Design the shaft that carries a model helicopter's tail rotor. Positions are along the shaft, from the boom's axis, positive toward the rotor, in mm.

- Bearings, 3 bore: -8.4 to -5.9 and 3.0 to 5.5.
- Drive pulley: -5.9 to 2.9, with an M2 set screw at -3.8.
- Pitch sleeve, bore 3.03: slides anywhere between 5.5 and 26.75, while turning with the shaft.
- Rotor hub, 3 bore: 26.75 to 33.25, with an M2 set screw at 30, on the same side as the pulley's.

A fin partly covers the other end at -8.5. The shaft is pushed in from the rotor's side, through the bearings and the pulley, and must come out again after a crash. It turns at 13,700 rpm with 0.02 N m and 1.8 N of thrust. One per machine, 1,000 a year.

Bearings and a sliding sleeve need a hard, smooth, accurate surface, so I start from ground 3 mm hardened shaft and only saw, face and chamfer it and mill two flats. Torque is no issue: 0.02 N m gives 4 MPa.

It runs from -8.3 to 33, 41.3 mm long. That fills the left bearing to within 0.1 mm, stays 0.2 mm inside the fin and ends 0.25 mm inside the hub's face.

Each set screw bears on a milled flat, 3 mm long and 0.3 mm deep. The flats stop the parts from slipping round. They also keep the screws' marks below the surface, so the shaft can still be drawn out through bearings and pulley. The rotor's flat begins at 28.5, beyond the sleeve's last position, so the sleeve never runs over its edge.

The part in build123d (millimetres):

```python
"""Tail shaft. z runs along it from the boom's axis, positive toward the rotor; the pulley's and the hub's set screws bear on flats."""

from build123d import *

LAY_FLAT = 0.3
SHAFT_D = 3
PULLEY_SCREW = -3.8
CASE_LEFT = -8.5
TAIL_HUB_Y = 30
TAIL_SHAFT_END = 33
UP_FROM_0 = (Align.CENTER, Align.CENTER, Align.MIN)
TAIL_FLAT_W = 3

with BuildPart() as shaft:
    with Locations((0, 0, CASE_LEFT + 0.2)):
        Cylinder(SHAFT_D / 2, TAIL_SHAFT_END - CASE_LEFT - 0.2, align=UP_FROM_0)
    chamfer(shaft.edges().filter_by(GeomType.CIRCLE), 0.2)
    with Locations(*[(SHAFT_D / 2 - LAY_FLAT, 0, z) for z in (PULLEY_SCREW, TAIL_HUB_Y)]):
        Box(1, SHAFT_D, TAIL_FLAT_W, align=(Align.MIN, Align.CENTER, Align.CENTER), mode=Mode.SUBTRACT)

result = shaft.part
```
